We need the fixed post for the upper magnetic bearing of a 60,000 rpm rotor. It hangs from a hub with a 12 mm blind hole, 8 deep; take distances downward from the hub's face. Four ring magnets, 15 H7 bore and 23 outside, stand from 13.9 to 27.9. Above them an M15 x 1 nut, 13 long, sets their height; below them two disc springs, 22 outside and 1.6 high together, push up with 200 N. A dry backup bearing, 11 x 5, lies from 24.5 to 29.5, kept in by a snap ring (groove 11.6 x 1.1). The shaft's 4.6 mm tip runs in it and ends at 24. The rotor's pocket round the lower end is 25 across with its floor at 33. This is high vacuum, so no gas may be trapped. The post must not ring at running speed, 1,000 Hz. Quantity: 2,000 a year.

A light, stiff post rings high, and the wall round the backup bearing is thin, so I use 7075-T6, turned and then ground on its fits.

The top is a pin 7 mm long and 12.04 across, pressed into the 12 mm hole. Below it the post is 14.96 across, down to its foot. The thread is cut on that same diameter, so the magnets slide down over it to their seats. A foot 22 across and 2 thick carries the disc springs and stays 1.5 mm clear of the rotor's pocket all round.

The backup bearing's seat is bored from below and leaves 2 mm of wall. The snap ring's groove falls within the foot, where there is more metal. A 4 mm hole runs on up through the pin and vents the blind end of the hub's hole.

I estimate the lowest resonance of post and hub at 1,260 Hz, still to be tested.

The part in build123d (millimetres):

```python
"""Magnet post, the way up it hangs. Heights run upward from the underside of the pump's feet; the hub's face is at FLANGE_Z, 186."""

from build123d import *

HEIGHT = 198
FLANGE_Z = HEIGHT - 12
POST_R, POST_PIN_R, POST_PIN_L, POST_Z, POST_FOOT_R, POST_FOOT_Z = 7.5, 6, 7, 154.5, 11, 156.5
BACKUP = (2.5, 3.45, 5.5, 5)
BACKUP_Z = POST_Z + 2


def profile(*points):
    """A closed (radius, height) outline, to be revolved about Z."""
    return Face(Wire.make_polygon([(r, 0, z) for r, z in points]))


def band(r0, r1, z0, z1):
    return profile((r0, z0), (r1, z0), (r1, z1), (r0, z1))


SHAFT_TOP = BACKUP_Z + BACKUP[3] + 0.5
POST_TOP, POST_VENT, POST_FIT_R, POST_SEAT_R = FLANGE_Z + POST_PIN_L, 4, POST_PIN_R + 0.02, POST_R - 0.02
POST_OUTSIDE = [(POST_PIN_R - 0.3, POST_TOP), (POST_FIT_R, POST_TOP - 1), (POST_FIT_R, FLANGE_Z), (POST_R - 0.7, FLANGE_Z),
                (POST_SEAT_R, FLANGE_Z - 0.7), (POST_SEAT_R, POST_FOOT_Z), (POST_FOOT_R, POST_FOOT_Z), (POST_FOOT_R, POST_Z)]
POST_INSIDE = [(BACKUP[2], POST_Z), (BACKUP[2], BACKUP_Z + BACKUP[3]), (4.5, BACKUP_Z + BACKUP[3]), (4.5, SHAFT_TOP + 1.5), (POST_VENT / 2, SHAFT_TOP + 1.5)]  # the backup bearing's seat, 11 across, is H7
SNAP_RING_R, SNAP_GROOVE = (4.5, 5.8), (BACKUP_Z - 1.1, BACKUP_Z)

with BuildPart() as post:
    revolve(profile(*POST_OUTSIDE, *POST_INSIDE, (POST_VENT / 2, POST_TOP)))
    revolve(band(*SNAP_RING_R, *SNAP_GROOVE), mode=Mode.SUBTRACT)

result = post.part
```
